Under a drone's payload deck, this piece ties a landing leg to the deck's edge. The leg is a 20 mm tube that leans outward by 21 degrees towards the ground. It passes outside the deck: take as datum the point where its axis meets the plane of the deck's underside, 13 mm out from the deck's edge. An M3 bolt comes up through the deck 22 mm inboard of the datum, 9 mm in from the edge. A separate cap, 9 mm wide, closes round the tube's outer half, centred 5.4 mm below the datum along the axis; its two M2.5 screws run square to the tube, 13.7 mm either side. In a hard landing the tube pushes outward on the cap with about 125 N. The leg's end fittings set its line, so this joint has to accept small errors in position. To clear the payload, stay within 13 mm below the deck and 35 mm inboard of the datum. Yearly: 1,200.

The 125 N tries to pull the tube off the deck, so the load runs through the cap's two screws into this piece and on to the deck bolt. Two ears, 6.6 mm thick at their ends and 9 mm at the screws, take the M2.5 threads right through. The faces stop 0.4 mm short of the tube's axis, so the cap closes on the tube before metal meets metal.

From the ears a 16 mm wide arm reaches in under the deck. Its top is milled at the tube's 21 degree lean and lies flat, and it is 11 mm deep, within the room given. The bolt passes through a slot that allows 2.5 mm either way, which takes up errors in the legs. Its head sits in a 7 mm wide recess, 6.5 mm below the deck. Friction holds the slot; should it slip, the bolt meets the slot's end.

6061-T6, milled and anodised, suits the wet and this quantity.

The model, in FreeCAD:

```python
"""Deck saddle. The origin is on the tube's axis at the middle of the cap, 5.4 mm below the brief's datum; z runs up along the tube and x points outward, square to it."""

import math
import FreeCAD as App
import Part
from FreeCAD import Vector


def sin(degrees):
    return math.sin(math.radians(degrees))


def cos(degrees):
    return math.cos(math.radians(degrees))


def turned(x, y, degrees):
    return x * cos(degrees) - y * sin(degrees), x * sin(degrees) + y * cos(degrees)


THREAD = 2.5
M3_CLEAR = 3.4
BLEND = 5.2
PLATE = 2
BAY_PLATE = 1.5
BODY_TOP = 424
BODY_GAP = 40
BODY_FLOOR = BODY_TOP - PLATE - BODY_GAP
BODY_UNDER = BODY_FLOOR - PLATE
SKID_X = 246
FOOT_D = 27
SKID_Z = FOOT_D / 2
STRUT_LEAN = 21
STRUT_D = 20
CLAMP_AT = 271
CLAMP_WIDE = 9
CLAMP_GAP = 0.4
CLAMP_Y = 13.7
CLAMP_HALF = 16.7
SADDLE_EAR, SADDLE_HALF, SADDLE_END_X, SADDLE_HIGH = 7, 8, 116, 11
SADDLE_BOLT_X, SADDLE_SLOT, SADDLE_RECESS, SADDLE_SEAT = 125, 5, 7, 6.5
POST_LENGTH = 107
DECK_TOP = BODY_UNDER - POST_LENGTH
DECK_UNDER = DECK_TOP - BAY_PLATE


def outline(*corners):
    """A polygon; a third number rounds that corner."""
    points = [Vector(corner[0], corner[1], 0) for corner in corners]
    bends = []
    for i, (x, y, *radius) in enumerate(corners):
        at = points[i]
        if radius and radius[0]:
            r = radius[0]
            back = (points[i - 1] - at).normalize()
            ahead = (points[(i + 1) % len(points)] - at).normalize()
            half = back.getAngle(ahead) / 2
            reach = r / math.tan(half)
            middle = at + (back + ahead).normalize() * (r / math.sin(half) - r)
            bends.append((at + back * reach, middle, at + ahead * reach))
        else:
            bends.append((at,))
    edges = []
    for i, bend in enumerate(bends):
        edges.append(Part.LineSegment(bends[i - 1][-1], bend[0]).toShape())
        if len(bend) == 3:
            edges.append(Part.Arc(*bend).toShape())
    return Part.Face(Part.Wire(edges))


def both_sides(*corners):
    """The corners of one half and their mirror image across the x axis."""
    return [*corners, *[(x, -y, *radius) for x, y, *radius in reversed(corners)]]


def saddle_point(x, z):
    """A point given across and above the floor, as seen from the middle of a deck clamp along its strut."""
    across, along = turned(x - SKID_X, z - SKID_Z, -STRUT_LEAN)
    return across, along - CLAMP_AT


def saddle_plan():
    low, high = -CLAMP_WIDE / 2, 2 * SADDLE_HIGH
    face = outline(*both_sides((-CLAMP_GAP, CLAMP_HALF, 0.5), (-SADDLE_EAR, CLAMP_HALF, 2), (-SADDLE_EAR - 7, SADDLE_HALF, BLEND), (-38, SADDLE_HALF)))
    face.translate(Vector(0, 0, low))
    plan = face.extrude(Vector(0, 0, high - low))
    return plan.cut(Part.makeCylinder(STRUT_D / 2, high - low + 2, Vector(0, 0, low - 1)))


def saddle_side():
    low = DECK_UNDER - SADDLE_HIGH
    half = CLAMP_HALF + 1
    corners = [saddle_point(SADDLE_END_X, DECK_UNDER), saddle_point(SADDLE_END_X, low), saddle_point(SKID_X, low), saddle_point(SKID_X, DECK_UNDER)]
    points = [Vector(x, -half, z) for x, z in corners]
    return Part.Face(Part.makePolygon(points + points[:1])).extrude(Vector(0, 2 * half, 0))


def saddle_slot(width, height):
    x, r = SADDLE_SLOT / 2, width / 2
    wire = Part.Wire([
        Part.LineSegment(Vector(-x, -r, 0), Vector(x, -r, 0)).toShape(),
        Part.Arc(Vector(x, -r, 0), Vector(x + r, 0, 0), Vector(x, r, 0)).toShape(),
        Part.LineSegment(Vector(x, r, 0), Vector(-x, r, 0)).toShape(),
        Part.Arc(Vector(-x, r, 0), Vector(-x - r, 0, 0), Vector(-x, -r, 0)).toShape(),
    ])
    slot = Part.Face(wire).extrude(Vector(0, 0, height))
    return slot.transformed(saddle_seat().toMatrix())


def bore(start, way, diameter, depth):
    """A flat-bottomed hole, to be subtracted."""
    return Part.makeCylinder(diameter / 2, depth, start, way)


def saddle_seat():
    """The plane on which the deck bolt's head bears."""
    x, z = saddle_point(SADDLE_BOLT_X, DECK_UNDER - SADDLE_SEAT)
    return App.Placement(Vector(x, 0, z), App.Rotation(Vector(0, 1, 0), STRUT_LEAN))


saddle = saddle_plan().common(saddle_side())
saddle = saddle.cut(saddle_slot(M3_CLEAR, SADDLE_HIGH))
saddle = saddle.cut(saddle_slot(SADDLE_RECESS, -SADDLE_HIGH))
for y in (CLAMP_Y, -CLAMP_Y):
    saddle = saddle.cut(bore(Vector(0, y, 0), Vector(-1, 0, 0), THREAD, 2 * SADDLE_EAR))

result = saddle.removeSplitter()
Part.show(result)
```
